Two of these halves close a flat oil tube; eight tubes stack at a 6 mm pitch with coolant flowing between them. From the tube's centre and its seam plane, the oil ducts lie at x = ±188 mm and need at least a 26 mm bore, and M8 bolts at y = ±35.5 mm beside them each need a clear circle 25 mm across. A brazed stainless 304 fin, 328 x 132.2 x 2.6 mm with webs 3.3 mm apart, lies centred in the tube, half its height in each half. The neighbouring tube meets this one 3 mm from the seam plane. Every half in the stack takes the outline set here, and the stack must align itself. Oil reaches 150 °C and 10 bar, with a 15 bar proof test; water and glycol wet the outside. The core may be 160 mm wide. We need 280,000 a year.

The fin's grade suits the shell too, so both expand alike: 304 coil, 0.6 mm thick, pressed, pierced and trimmed. The bolts limit the body to 351 mm and the end tongues to 23 mm radius; I make the body 143 mm wide.

The floor lies 1.3 mm above the seam to fit the fin. From it, 91 dimples and a boss round each port rise 1.1 mm to meet the next tube, so no loose spacers are needed. A flat rim of 2.5 mm and boss lands of about 3 mm give the braze its seats.

One port has a 1.2 mm collar with a 26 mm bore, the other a plain 29 mm hole. Every second half is turned end for end, so collar enters hole. Three tabs reach round the mate's tongues, and four inward stops hold the fin lengthwise.

Past the fin the wall spans about 9 mm alone, at 1.5 x (9 / 0.6)² / 2 = 169 MPa under proof. Two extra dimples back it beside each port.

The part in FreeCAD (millimetres):

```python
"""Inner shell. Its bosses and dimples meet those of the next tube; the collar at one end enters that tube's plain hole."""

from math import cos, hypot, radians, sin, tan

import FreeCAD as App
import Part
from FreeCAD import Vector

TUBE_PITCH = 6
PORT_PITCH = 376
OIL_GAP = 2.6
SHEET = 0.6
BODY_L, BODY_W, CORNER_R = 351, 143, 7
TONGUE_R, NECK_R = 23, 8  # leave 25 mm round each bolt; a half-inch-drive 13 mm socket (ISO 2725-1) is 24 at most
RIM, WALL_ANGLE, SHELL_BEND_R = 3.2, 45, 1
DIMPLE_COLUMNS, DIMPLE_ROWS, DIMPLE_PITCH, DIMPLE_TOP_D = 13, 7, 20, 2.8
DUCT_D, COLLAR_BORE = 29, 26
BOSS_R, BOSS_ANGLE, THROAT_R = 19.5, 60, 21  # a cup that rises straight from the rim; the dish narrows into it
COLLAR_TOP_D, COLLAR_H, NEST_R = 26.4, 1.2, 0.6  # centres the next tube by its plain duct hole
TAB_W, TAB_H, TAB_ANGLE = 10, 1.5, 45  # turned down round the mate's tongues
NECK_DIMPLE_X, NECK_DIMPLE_Y = 169, 19  # back the wall where no fin ties it
STOP_X, STOP_Y, STOP_TOP_D, STOP_H = 167, 62, 2, 1  # inward dimples that locate the fin lengthwise
TUBE_H = OIL_GAP + 2 * SHEET
DIMPLE_H = (TUBE_PITCH - TUBE_H) / 2
TAB_PLACES = [(1, -TAB_ANGLE), (1, TAB_ANGLE), (-1, 180)]  # end, angle round its port


def trace(points, arcs):
    """The edges of a closed outline. Those numbered in arcs are arcs, tangent to the line before them."""
    edges = []
    for i, start in enumerate(points):
        end = points[(i + 1) % len(points)]
        if i in arcs:
            along = (start - points[i - 1]).normalize()
            chord = (end - start).normalize()
            lean = along + chord
            middle = start + lean * (start.distanceToPoint(end) / 2 / lean.dot(chord))
            edges.append(Part.Arc(start, middle, end).toShape())
        else:
            edges.append(Part.LineSegment(start, end).toShape())
    return edges


def edges_at(shape, z):
    """The edges that lie at height z."""
    return [edge for edge in shape.Edges if abs(edge.CenterOfMass.z - z) < 0.01]


def round_form(top_d, height, angle, bend_r, sheet, skin):
    """What lies under a round pressed form: skin is 0 for its hollow side, the sheet's thickness for its raised side."""
    slope = radians(angle)
    top = top_d / 2 + skin * tan(slope / 2)
    foot = top + height / tan(slope)
    edge = foot + bend_r + sheet
    # distances from the corners to the ends of their bends
    top_t = (bend_r + skin) * tan(slope / 2)
    foot_t = (bend_r + sheet - skin) * tan(slope / 2)
    points = [
        Vector(0, 0, -sheet),
        Vector(edge, 0, -sheet),
        Vector(edge, 0, skin),
        Vector(foot + foot_t, 0, skin),
        Vector(foot - foot_t * cos(slope), 0, skin + foot_t * sin(slope)),
        Vector(top + top_t * cos(slope), 0, skin + height - top_t * sin(slope)),
        Vector(top - top_t, 0, skin + height),
        Vector(0, 0, skin + height),
    ]
    profile = Part.Face(Part.Wire(trace(points, (3, 5))))
    return profile.revolve(Vector(0, 0, 0), Vector(0, 0, 1), 360)


def shell_outline(z, inset=0, tongue_r=TONGUE_R):
    """The body with a tongue at each end, drawn at height z."""
    port = PORT_PITCH / 2
    x, y = BODY_L / 2 - inset, BODY_W / 2 - inset
    r, neck, corner = tongue_r - inset, NECK_R + inset, CORNER_R - inset
    points = [
        (x + neck, -r),
        (port, -r),
        (port, r),
        (x + neck, r),
        (x, r + neck),
        (x, y - corner),
        (x - corner, y),
        (-x + corner, y),
        (-x, y - corner),
        (-x, r + neck),
        (-x - neck, r),
        (-port, r),
        (-port, -r),
        (-x - neck, -r),
        (-x, -r - neck),
        (-x, -y + corner),
        (-x + corner, -y),
        (x - corner, -y),
        (x, -y + corner),
        (x, -r - neck),
    ]
    edges = trace([Vector(px, py, z) for px, py in points], range(1, len(points), 2))
    return Part.Face(Part.Wire(edges))


def tab_form(skin):
    """What lies under a tab. Its bend begins on x = 0, where the mate's edge lies."""
    points = [
        Vector(-SHEET, -TAB_W / 2, -TAB_H),
        Vector(NEST_R + skin, -TAB_W / 2, -TAB_H),
        Vector(NEST_R + skin, -TAB_W / 2, -NEST_R),
        Vector(0, -TAB_W / 2, skin),
        Vector(-SHEET, -TAB_W / 2, skin),
    ]
    return Part.Face(Part.Wire(trace(points, (2,)))).extrude(Vector(0, TAB_W, 0))


def shell_form(skin):
    """What lies under a shell's oil side (skin 0) or its coolant side (skin SHEET)."""
    dimple = round_form(DIMPLE_TOP_D, DIMPLE_H, WALL_ANGLE, SHELL_BEND_R, SHEET, skin)
    stop = (
        round_form(STOP_TOP_D, STOP_H, WALL_ANGLE, SHELL_BEND_R, SHEET, SHEET - skin)
        .rotated(Vector(0, 0, 0), Vector(1, 0, 0), 180)
        .translated(Vector(0, 0, SHEET))
    )
    collar = round_form(COLLAR_TOP_D, COLLAR_H, BOSS_ANGLE, NEST_R, SHEET, skin)
    tab = tab_form(skin)

    # dish, its 45 degree wall a chamfer that runs on below the rim
    dish_h = OIL_GAP / 2
    root = 2 * SHEET  # depth below the rim, trimmed off once the bosses are on
    inset = RIM - skin * tan(radians(WALL_ANGLE / 2))
    form = shell_outline(skin - root, inset - SHEET, THROAT_R).extrude(Vector(0, 0, root + dish_h))
    form = form.makeChamfer(dish_h + SHEET, edges_at(form, skin + dish_h))
    form = form.makeFillet(SHELL_BEND_R + skin, edges_at(form, skin + dish_h))

    # bosses
    boss_r = BOSS_R + skin * tan(radians(BOSS_ANGLE / 2))
    boss_h = OIL_GAP / 2 + DIMPLE_H
    boss_root_r = boss_r + root / tan(radians(BOSS_ANGLE))
    boss_top_r = boss_r - boss_h / tan(radians(BOSS_ANGLE))
    bosses = [
        Part.makeCone(boss_root_r, boss_top_r, root + boss_h, Vector(x, 0, skin - root))
        for x in (-PORT_PITCH / 2, PORT_PITCH / 2)
    ]

    def joins_boss(edge):
        """Whether the edge is one where the dish runs into a boss's wall."""
        middle = edge.valueAt((edge.FirstParameter + edge.LastParameter) / 2)
        height = middle.z - skin
        wall_r = boss_r - height / tan(radians(BOSS_ANGLE))
        return (
            not isinstance(edge.Curve, Part.Line)
            and 0.01 < height < boss_h - 0.01
            and abs(hypot(abs(middle.x) - PORT_PITCH / 2, middle.y) - wall_r) < 0.01
        )

    below = Part.makeBox(
        2 * PORT_PITCH, 2 * BODY_W, TUBE_PITCH, Vector(-PORT_PITCH, -BODY_W, skin - TUBE_PITCH)
    )
    form = form.multiFuse(bosses).cut(below)
    form = form.makeFillet(SHELL_BEND_R + SHEET - skin, [edge for edge in form.Edges if joins_boss(edge)])
    form = form.makeFillet(SHELL_BEND_R + skin, edges_at(form, skin + boss_h))
    form = form.fuse(collar.translated(Vector(PORT_PITCH / 2, 0, boss_h)))

    # rim
    form = form.fuse(shell_outline(-SHEET).extrude(Vector(0, 0, skin + SHEET)))
    rim = [
        face for face in form.Faces
        if isinstance(face.Surface, Part.Plane) and abs(face.CenterOfMass.z - skin) < 0.01
    ][0]
    inner_wire = min(rim.Wires, key=lambda wire: wire.BoundBox.XLength)
    form = form.makeFillet(SHELL_BEND_R + SHEET - skin, inner_wire.Edges)
    form = form.multiFuse([
        tab.translated(Vector(TONGUE_R, 0, 0))
        .rotated(Vector(0, 0, 0), Vector(0, 0, 1), angle)
        .translated(Vector(end * PORT_PITCH / 2, 0, 0))
        for end, angle in TAB_PLACES
    ])

    # dimples and stops
    dimple_places = [
        Vector(
            (column - (DIMPLE_COLUMNS - 1) / 2) * DIMPLE_PITCH,
            (row - (DIMPLE_ROWS - 1) / 2) * DIMPLE_PITCH,
            OIL_GAP / 2,
        )
        for column in range(DIMPLE_COLUMNS)
        for row in range(DIMPLE_ROWS)
    ]
    stop_places = []
    for i in (-1, 1):
        for j in (-1, 1):
            dimple_places.append(Vector(i * NECK_DIMPLE_X, j * NECK_DIMPLE_Y, OIL_GAP / 2))
            stop_places.append(Vector(i * STOP_X, j * STOP_Y, OIL_GAP / 2))
    form = form.multiFuse([dimple.translated(place) for place in dimple_places])
    return form.cut([stop.translated(place) for place in stop_places]).removeSplitter()


outside, inside = shell_form(SHEET), shell_form(0)
shell = outside.cut(inside)
for x, diameter in ((-PORT_PITCH / 2, DUCT_D), (PORT_PITCH / 2, COLLAR_BORE)):
    shell = shell.cut(Part.makeCylinder(diameter / 2, 2 * TUBE_PITCH, Vector(x, 0, -TUBE_PITCH)))

result = shell.removeSplitter()
Part.show(result)
```
